- The back of a pump engine: it keeps two valve blocks in line and hangs the engine on two rails.
- Datum: the engine's centre, x across, y up, in mm.
- Blocks: 120 wide, on the front, from y 100 to 212 and from −100 to −212. Sixteen M4 studs from each pass at x ±13 and ±47, y ±119, ±153, ±169 and ±203. They end in a steel plate of 108 × 98 behind each block, and each pulls with 210 N.
- Rails: M6 threads at x ±71, y ±62.
- A cable junction box, 20 wide and 24 deep, sits on the front with M4 × 35 screws at x 71, y ±35.
- Posts on the rails leave 88 free to either side of the centre.
- The full engine weighs about 10 kg (estimate). Separate rods take the pumping thrust.
- Acid fumes, possible leaks.
- 60 a year.

The plate lies between soft valve blocks and the steel plates that anchor their studs, in acid fumes. Polypropylene stands the fumes, and at this load it needn't be stronger: 16 × 210 N over 108 × 98 mm is 0.32 MPa. It is routed from 12 mm sheet and tapped for the junction box.

The main strip is 120 × 424, the outline of the two blocks with the gap between them. Ears widen it to 164 over the middle 156 of its height, where the rails are. They put the M6 screws outside the blocks' width, so a driver reaches them from the front, and they end 6 short of the tube posts.

The right ear also takes the junction box. Its screws go 35 − 24 = 11 into the plate, so they don't come out at the back. Stud holes are 4.5, clear of the M4 threads. All corners have a radius of 8.

The model, in CadQuery:

```python
"""Engine plate."""

import cadquery as cq

M4 = (4, 0.7)
CLEAR = {3: 3.4, 4: 4.5, 5: 5.5, 6: 6.6, 8: 8.5}  # clearance holes
WALL = 12
VALVE_SCREWS = 34
BLOCK_W = 120
BLOCK_H = 112
COLUMN_X, ROW_NEAR, ROW_FAR = 30, 36, 86  # valves: columns from the block's middle, rows from its edge nearer the engine's centre
CHAMBER_FREE = 200
EARS, EAR_SCREWS = (164, 156), (142, 124)
JUNCTION_PITCH = 15
ENGINE_PORTS = 4
ENGINE_JUNCTION = EAR_SCREWS[0] / 2  # on the right ear of each engine's plate


def corners(across, up, at=(0, 0)):
    return [(at[0] + i * across / 2, at[1] + j * up / 2) for i in (-1, 1) for j in (-1, 1)]


def junction_length(ports):
    return (ports + 2) * JUNCTION_PITCH


def junction_screws(ports):
    return [(0, side * (junction_length(ports) / 2 - 10)) for side in (-1, 1)]


def valve_screws(seats):
    return [screw for seat in seats for screw in corners(VALVE_SCREWS, VALVE_SCREWS, seat)]


BLOCK_SEATS = [(side * COLUMN_X, -row) for side in (-1, 1) for row in (ROW_NEAR, ROW_FAR)]

ears = cq.Workplane("XY").rect(*EARS).extrude(-WALL)

result = (
    cq.Workplane("XY")
    .rect(BLOCK_W, CHAMBER_FREE + 2 * BLOCK_H)
    .extrude(-WALL)
    .union(ears)
    .edges("|Z")
    .fillet(8)
    .faces(">Z")
    .workplane(origin=(0, 0, 0))
    .pushPoints(corners(*EAR_SCREWS))
    .hole(CLEAR[6])
    .faces(">Z")
    .workplane(origin=(0, 0, 0))
    .pushPoints([(ENGINE_JUNCTION + x, y) for x, y in junction_screws(ENGINE_PORTS)])
    .hole(M4[0])
    .faces(">Z")
    .workplane(origin=(0, 0, 0))
    .pushPoints([(x, end * (CHAMBER_FREE / 2 - y)) for x, y in valve_screws(BLOCK_SEATS) for end in (-1, 1)])
    .hole(CLEAR[4])
)
```
